A pair of these holds an action camera's saddle above the 2 mm lid of a quadcopter. Take as datum the axis of a lid screw at the lid's upper face: its 5.7 mm head must bear on the lid and stay reachable from above, and the lid has 2.2 mm holes 0.55 mm inboard and 10 mm fore and aft. Two cross posts, tapped M3, lie 9 mm above the lid and 10 mm fore and aft, ending 3.75 mm inboard, while the saddle's flank stands 3.55 mm inboard and should be squeezed; an 11 mm thumb screw stem passes across, 16.5 mm above the datum. Each side takes 4 N fore and aft, 53.5 mm above the lid, and we need 600 a year.

The stem has to pass between the two cross posts, so the bracket is two separate lobes of 6.5 mm radius round the post axes. The stem's axis is √(10² + 7.5²) = 12.5 mm from each, which leaves a way 12 mm across.

A low ring, 9 mm outside, 6 mm bore and 4 mm high, ties the lobes together and lets the lid screw's head sit on the lid itself.

The moment is 4 × 53.5 = 214 N mm. Over screws 20 mm apart that is 11 N each, taken by 2 mm thread-forming screws from below in 1.7 mm pilots. M3 screws through the lobes pull the bracket against the saddle; their heads sink 2.8 mm into the 6 mm thickness and bear on 3.2 mm.

It is PETG, printed on its inner face, so the load runs along the layers.

CAD program (build123d, mm):

```python
"""Mount bracket. One side of the action camera mount. Each lobe is screwed to the lid from below; the ring between them clears the lid screw's head."""

from build123d import *

POST_X = 13.75
M3_CLEAR = 3.2
SIDES = (1, -1)
CROSS_POST = 20
BAR_PILOT = 1.7
BAR_PILOT_DEPTH = 4.5
LOBE_Y, LOBE_Z, LOBE_R = 10, 9, 6.5
BRACKET_T, BRACKET_CHAMFER, BRACKET_FOOT, BRACKET_BOSS_D, BRACKET_WELL_D = 6, 1, 4, 9, 6
HEAD_ROOM_D, BRACKET_SEAT = 6.4, 3.2
CLEVIS_W = CROSS_POST + 0.4  # wider than its posts are long, so that the brackets squeeze it
BRACKET_SCREW_X = (CLEVIS_W + BRACKET_T) / 2
UP = (Align.CENTER, Align.CENTER, Align.MIN)

inner = CLEVIS_W / 2 - POST_X
with BuildPart() as part:
    with BuildSketch(Plane.YZ.offset(inner)) as side:
        with GridLocations(2 * LOBE_Y, 0, 2, 1):
            Rectangle(2 * LOBE_R, LOBE_Z, align=(Align.CENTER, Align.MIN))
            with Locations((0, LOBE_Z)):
                Circle(LOBE_R)
        fillet(side.vertices().group_by(Axis.Y)[0].filter_by(lambda v: abs(v.X) > LOBE_Y), 1.5)
    extrude(amount=BRACKET_T)
    chamfer(part.edges().group_by(Axis.X)[-1].filter_by(lambda e: e.center().Z > 0.01), BRACKET_CHAMFER)
    with BuildSketch():
        Circle(BRACKET_BOSS_D / 2)
        split(bisect_by=Plane.YZ)
        Rectangle(-inner, BRACKET_BOSS_D, align=(Align.MAX, Align.CENTER))
    extrude(amount=BRACKET_FOOT)
    Hole(BRACKET_WELL_D / 2)
    with Locations([(BRACKET_SCREW_X - POST_X, s * LOBE_Y) for s in SIDES]):
        Cylinder(BAR_PILOT / 2, BAR_PILOT_DEPTH, align=UP, mode=Mode.SUBTRACT)
    with Locations(Plane.YZ.offset(inner + BRACKET_T)):
        with Locations([(s * LOBE_Y, LOBE_Z) for s in SIDES]):
            CounterBoreHole(M3_CLEAR / 2, HEAD_ROOM_D / 2, BRACKET_T - BRACKET_SEAT)

result = part.part
```
